Both ends of our strip cleaner have doors through which people want to watch the magazine lifts at work. Please design the window for these doors. The door skin is 1.5 mm steel with an opening 230 mm wide and 485 mm high, its corners rounded to 2 mm. Behind the skin at least 70 mm is free all round the opening. Outside, nothing may stand proud of the skin. The door is also a guard, so the window must not shatter when it is knocked, and a hand leaning on its middle with 100 N may push it in by 5 mm at most. It hangs in dry indoor air below 40 °C. Each machine has four of these doors and we build 40 machines a year, so we need 160 windows.

The window must be clear and tough, with nothing proud of the skin, so I put a polycarbonate sheet behind the opening. Glass or acrylic could shatter when knocked. A router cuts the outline from sheet, so no tool is needed.

The pane laps the skin by 22 mm all round, which makes it 274 x 529 mm, with 5 mm corner radii. The lap gives structural tape 274 x 529 - 230 x 485 = 33,400 mm² to hold on to, and the pane needs no holes. A push from outside pulls the pane off the skin, but 100 N over that area is only 0.003 MPa on average.

The sheet is 5 mm thick. Supported round the opening, it bends about 0.0165 x 100 x 230² / 28,500 = 3 mm under 100 N in the middle. A 4 mm sheet would bend 6 mm, which is too much.

The model, in CadQuery:

```python
"""End pane."""

import cadquery as cq

PANE_T, PANE_LAP = 5, 22  # bonded behind the skin with structural tape
FRONT_WINDOW_H = 380
WINDOWS = {"Load": (200, FRONT_WINDOW_H), "Chamber": (240, FRONT_WINDOW_H), "Unload": (155, FRONT_WINDOW_H), "End": (230, 485)}

window = "End"
width, height = (size + 2 * PANE_LAP for size in WINDOWS[window])

result = (
    cq.Workplane("XY")
    .box(width, height, PANE_T, centered=(True, True, False))
    .translate((0, 0, -PANE_T))
    .edges("|Z")
    .fillet(5)
)
```
